- Joins two aluminium rails at right angles in the corner of a poster frame. 160,000 a year; damp.
- Datum: the window's corner, x and y outward. The rails end on the lines x = 0 and y = 0 and run away from the corner.
- Each rail has an open channel 9.8 mm wide, its middle 18.5 mm out, with an M3 thread in its floor 11 mm from the rail's end.
- A back panel lies 2.28 mm above the channel floors. Its corner reaches 12 mm out and needs support.
- A 2.9 mm screw passes through on the diagonal, 17.5 mm from the datum, and holds a plastic corner.
- Between the rails, stay within a 30 mm radius.
- Load, when someone leans on the short rail: 15 N square to the frame and 48 N along the long rail, both at the short rail's screw.

The key has to fit two channels, carry the panel and take bending in two directions. A flat plate does all three, so it is pierced and blanked from strip, then zinc plated. At 2.28 mm thick, its top is level with the panel's seat.

Two arms, 9.2 mm wide and 22 mm long, enter the channels with 0.6 mm of play. A quadrant of 23.1 mm radius joins them and supports the panel's corner. All three holes are 3.4 mm.

The weak section is the long rail's arm at its screw hole, 29.5 mm from the load. Square to the frame, 15 x 29.5 = 443 N mm gives 88 MPa; the 48 N adds about 46 MPa in the plate's plane. S235 would carry that, but people also tug at frames. S355 raises the outward pull at mid-rail that bends the key from about 80 to 120 N.

CAD program (FreeCAD, mm):

```python
"""Corner key. Ties two base rails square."""

import math

import FreeCAD as App
import Part
from FreeCAD import Vector

RAIL = 32
CHANNEL = 13.5
SCREW_AT = 11  # from the rail's end; the screw's tip stands out of the back
KEY_T, KEY_ARM_W, KEY_ARM_L, KEY_HOLE = 2.28, 9.2, 22, 3.4
KEY_LINE = RAIL - CHANNEL
KEY_R = KEY_LINE + KEY_ARM_W / 2
KEY_INNER = KEY_LINE - KEY_ARM_W / 2
BOSS_AT = 17.5
DIAGONAL = math.sqrt(0.5)
BOSS = (BOSS_AT * DIAGONAL, BOSS_AT * DIAGONAL)

sides = Part.makePolygon([
    Vector(0, KEY_R, 0),
    Vector(-KEY_ARM_L, KEY_R, 0),
    Vector(-KEY_ARM_L, KEY_INNER, 0),
    Vector(0, KEY_INNER, 0),
    Vector(0, 0, 0),
    Vector(KEY_INNER, 0, 0),
    Vector(KEY_INNER, -KEY_ARM_L, 0),
    Vector(KEY_R, -KEY_ARM_L, 0),
    Vector(KEY_R, 0, 0),
])
corner = Part.Arc(
    Vector(KEY_R, 0, 0),
    Vector(KEY_R * DIAGONAL, KEY_R * DIAGONAL, 0),
    Vector(0, KEY_R, 0),
).toShape()
key = Part.Face(Part.Wire(sides.Edges + [corner])).extrude(Vector(0, 0, KEY_T))

arm_ends = [
    e for e in key.Edges
    if e.BoundBox.ZLength > KEY_T / 2
    and min(e.CenterOfMass.x, e.CenterOfMass.y) < -KEY_ARM_L + 0.01
]
key = key.makeFillet(KEY_T, arm_ends)

for x, y in [(-SCREW_AT, KEY_LINE), (KEY_LINE, -SCREW_AT), BOSS]:
    key = key.cut(Part.makeCylinder(KEY_HOLE / 2, KEY_T + 2, Vector(x, y, -1)))

result = key
Part.show(result)
```
